On each side of a rover, a suspension arm turns in a bearing housing that needs a firm base outside the body's thin skin; two bases a year. From the pivot axis, the housing has a 60 mm barrel that passes into the body and six M5 screws on a 77 mm circle, one of them straight above, while the frame's rails offer M4 threads in two level rows, 87.5 mm above and 95.5 mm below the axis, each at 14 and 39 mm to either side. In a jolt the wheels tilt the housing outward at the top or bottom with about 100 N m. The body's side is 206 mm high, from 107 mm below the axis to 99 mm above.

The tilting moment has to reach both rails, because the skin alone would bend. Over rows 183 mm apart, 100 N m is about 550 N a row, or 140 N for each M4 screw. That is light work for the screws, so the plate's own bending decides the thickness.

From the lower row to the housing's screw circle is 57 mm, which makes 31 N m. A plate 96 mm wide and 6.35 mm thick, less one screw hole, sees about 52 MPa there. 5052 carries that easily and stays stiff enough to keep the bearings in line.

It is laser cut, 202 mm high, so it covers both rows with about 9.5 mm to the edge and stays within the body's side. The middle hole is 60.3 mm, close round the barrel, so that it also centres the housing. The screw holes are drilled in a jig, and the plate is powder coated.

CAD program (build123d, mm):

```python
"""Pivot plate. The origin lies on the rocker's axis, +y points up."""

import math
from build123d import *

ROCKER_Z = 362
CLEAR = {3: 3.4, 4: 4.5, 5: 5.5, 6: 6.6}  # clearance holes
DOME_PCD = 77
BARREL_D = 60
BELLY_Z = 255
TOP_Z = 461
SHEET = 1.52
PROFILE = 20
LOW_RAIL_Z, HIGH_RAIL_Z = BELLY_Z + SHEET + PROFILE / 2, TOP_Z - SHEET - PROFILE / 2
PLATE_T, PLATE_W, PLATE_H = 6.35, 96, 202
PLATE_SCREWS = [(y, z) for y in (-39, -14, 14, 39) for z in (LOW_RAIL_Z, HIGH_RAIL_Z)]


def polar(r, angle):
    return r * math.cos(math.radians(angle)), r * math.sin(math.radians(angle))


def circle_of(pcd, count, start=0):
    return [polar(pcd / 2, start + 360 * k / count) for k in range(count)]


def holes(places, d):
    """Round holes, to be taken from a flat."""
    with BuildSketch() as sketch:
        with Locations(*places):
            Circle(d / 2)
    return sketch.sketch


with BuildPart() as plate:
    with BuildSketch():
        with Locations((0, (BELLY_Z + TOP_Z) / 2 - ROCKER_Z)):
            RectangleRounded(PLATE_W, PLATE_H, 3)
        Circle(BARREL_D / 2 + 0.15, mode=Mode.SUBTRACT)
        add(holes(circle_of(DOME_PCD, 6, 30), CLEAR[5]), mode=Mode.SUBTRACT)
        add(holes([(y, z - ROCKER_Z) for y, z in PLATE_SCREWS], CLEAR[4]), mode=Mode.SUBTRACT)
    extrude(amount=PLATE_T)

result = plate.part
```
